Over each burner of a gas barbecue lies a loose roof of thin sheet that spreads the heat. This part carries the front ends of all four roofs.

- It is welded to the firebox's flat, upright front wall, which is 626 mm wide inside.
- Burner centres: 75 and 225 mm to either side of the middle.
- Each roof is 90 mm wide at its eaves and rises 26 mm to its ridge, straight above the burner. It ends 2 mm from the wall. All eaves must lie at one height.
- The roofs weigh under 0.2 kg each. They must not slide sideways, yet must lift off by hand for cleaning.
- The burners lift out upward past this part. They are 20 mm tubes with a flat tail 31 mm wide.
- Flames, fat and salt; 20,000 a year.

With so little weight to carry, the gaps matter more than the strength. I join eight small rests by one strip, 580 mm long, so that a single piece sets all the eaves level.

Each rest is 32 mm wide and covers 20 to 52 mm from a burner's centre. The eave, at 45 mm, lies on it. Between the two rests of a burner 40 mm stay open, and the 20 mm tube passes.

The rests reach 22.2 mm out from the wall. At the tip, a 10 mm wide tab turns up by 8 mm, under the roof's slope, and its bend brings the reach there to 24 mm. Its outer corner is 30 mm from the centre, where the roof is just above it, so the roof can shift only about 1 mm sideways but still lifts straight off.

The ledge is 0.8 mm DC01, blanked from coil and bent. It is painted with heat-resistant paint together with the welded firebox.

CAD program (CadQuery, mm):

```python
"""Front ledge. A rest with a keeper under each eave of each roof.
Origin: on the wall's inner face, at its middle, level with the rests' underside; y points into the firebox."""

import cadquery as cq

SHEET = 0.8
BEND_R = 1
TAB = 15
LEDGE_L, LEDGE_W, LEDGE_XS, KEEPER_X, KEEPER_H = 580, 24, (20, 52), 30, 8  # x from a burner, whose tube lifts out between them
BURNER_XS = (-225, -75, 75, 225)

inner, outer = LEDGE_XS
outer_r = BEND_R + SHEET

rest = (
    cq.Workplane("YZ", origin=(inner, 0, 0))
    .moveTo(0, TAB)
    .lineTo(0, outer_r)
    .tangentArcPoint((outer_r, -outer_r))
    .lineTo(LEDGE_W - outer_r, 0)
    .lineTo(LEDGE_W - outer_r, SHEET)
    .lineTo(outer_r, SHEET)
    .tangentArcPoint((-BEND_R, BEND_R))
    .lineTo(SHEET, TAB)
    .close()
    .extrude(outer - inner)
)
keeper = (
    cq.Workplane("YZ", origin=(inner, 0, 0))
    .moveTo(LEDGE_W / 2, 0)
    .lineTo(LEDGE_W - outer_r, 0)
    .tangentArcPoint((outer_r, outer_r))
    .lineTo(LEDGE_W, SHEET + KEEPER_H)
    .lineTo(LEDGE_W - SHEET, SHEET + KEEPER_H)
    .lineTo(LEDGE_W - SHEET, outer_r)
    .tangentArcPoint((-BEND_R, -BEND_R))
    .lineTo(LEDGE_W / 2, SHEET)
    .close()
    .extrude(KEEPER_X - inner)
)
rest = rest.union(keeper)
rests = rest.mirror("YZ", union=True)

ledge = cq.Workplane("XY", origin=(0, 0, 3)).box(LEDGE_L, SHEET, TAB - 3, centered=(True, False, False))
for x in BURNER_XS:
    ledge = ledge.union(rests.translate((x, 0, 0)))

result = ledge
```
